Inside a contactor, the fixed iron core of the magnet must be held up against the coil's bobbin without rattling, although the heights of core, bobbin and housing all vary a little. Design the piece that goes under the core.
- Housing: a flat floor in a pocket 24.6 × 56.6 mm, with corners of 0.3 mm radius.
- Core: flat underside, 24 × 56 mm, 0.2 kg. With the core against the bobbin, it is 2 mm above the floor.
- Force: about 50 N on the core in that position.
- Motion: the moving half of the magnet strikes the core at each start, 100,000 times in all. The piece should soften the blow.
- Surroundings: closed housing, warmed by the coil.
- Assembly: dropped in loose before the core; 20,000 a year.

A soft sheet that fills the gap does the whole job: it pushes the core up, takes up differences in height and cushions each blow. Metal springs would need seats and would damp little.

The pad is 3 mm thick in a 2 mm gap, so it is squeezed by 1 mm. It therefore still presses on the core if the gap comes out somewhat larger. The force needed is small for its area: 50 N / (23.6 × 55.6 mm) = 0.038 MPa. That calls for a soft foam, and I chose silicone sponge because it stays springy in the coil's warmth. It must be a post-cured grade, low in volatiles: ordinary silicone gives off vapour when warm, which the arcs turn into insulating silica on the contactor's contacts. Whether the contacts stay clean is to be tested too. Its force at this squeeze, and after 100,000 closings, is to be tested.

The outline is a plain rectangle, 23.6 × 55.6 mm. It supports the core to within 0.2 mm of its edges and, at exactly this size, has 0.5 mm to spare on each side in the pocket. The 1 mm corner radii clear those of the pocket. A flat shape like this is cut from sheet with a steel rule, which costs little to make.

Soft sponge cut this way varies by about ±0.5 mm, however, which is why the outline is smaller than the core. A pad of 24.4 × 56.4 mm, with 0.1 mm to spare on each side, could come out 0.3 mm larger than the pocket and then wouldn't drop in. At 23.6 × 55.6 mm, even the largest pad has 0.25 mm to spare on each side.

The part in CadQuery (millimetres):

```python
"""Core pad."""

import cadquery as cq

TONGUE = 16
STACK = 24
CORE_WINDOW = 11
LEG = 9
CORE_Y = TONGUE / 2 + CORE_WINDOW + LEG
PAD_T = 3

result = (
    cq.Workplane("XY")
    .rect(2 * (STACK / 2 - 0.2), 2 * (CORE_Y - 0.2))  # drops into the pocket even if cut 0.5 over size
    .extrude(PAD_T)
    .edges("|Z")
    .fillet(1)
)
```
